Background: each side of a spray drone's landing gear has two 20 mm legs, 130 mm apart, which lean 20° from the vertical. This part ties them together and also serves as a handhold.

- A plastic clamp on each leg is 25 mm across, which leaves 105 mm between the two.
- Each clamp has an ear, 16 mm high and 9.5 mm thick, pointing at the other leg. An M4 screw goes through each ear's thickness; the two screws are 93 mm apart.
- The part must keep the ears from turning on their screws.
- Worst load: the whole machine lifted by the middle of this one part, 175 N.
- Wet with chemicals, handled with bare hands. 6,000 a year.

A channel does two jobs here: its back takes the screws and its flanges embrace the ears. At 20 mm high with 1.5 mm walls it is 17 mm inside, which leaves 0.5 mm above and below each ear.

It is sawn from 6063-T6 channel to 104 mm, so it drops between the clamps with 0.5 mm at each end. Two 4.5 mm holes are drilled in a jig, 93 mm apart.

Because the legs lean, lifting bends it both ways. Over the 93 mm span, 164 N along the back gives 12 MPa and 60 N across it gives 19 MPa, about 31 MPa together at a flange's edge. That is a small share of what 6063-T6 bears.

The flanges are 10 mm deep. Tumbling takes off the sharp edges for bare hands, and anodising protects it from the spray.

The model, in CadQuery:

```python
"""Rung. A channel along y, its back on x = 0."""

import cadquery as cq

LEG_Y = 65
RUNG_SCREW = 18.5
RUNG_HALF = 52
RUNG_W = 20
RUNG_T = 10
RUNG_WALL = 1.5
CLEAR = {3: 3.4, 4: 4.5, 5: 5.5}

channel = (
    cq.Workplane("XZ")
    .moveTo(0, -RUNG_W / 2)
    .lineTo(0, RUNG_W / 2)
    .lineTo(-RUNG_T, RUNG_W / 2)
    .lineTo(-RUNG_T, RUNG_W / 2 - RUNG_WALL)
    .lineTo(-RUNG_WALL, RUNG_W / 2 - RUNG_WALL)
    .lineTo(-RUNG_WALL, RUNG_WALL - RUNG_W / 2)
    .lineTo(-RUNG_T, RUNG_WALL - RUNG_W / 2)
    .lineTo(-RUNG_T, -RUNG_W / 2)
    .close()
    .extrude(RUNG_HALF, both=True)
)

screws = (
    cq.Workplane("YZ")
    .pushPoints([(RUNG_SCREW - LEG_Y, 0), (LEG_Y - RUNG_SCREW, 0)])
    .circle(CLEAR[4] / 2)
    .extrude(-RUNG_WALL)
)

result = channel.cut(screws)
```
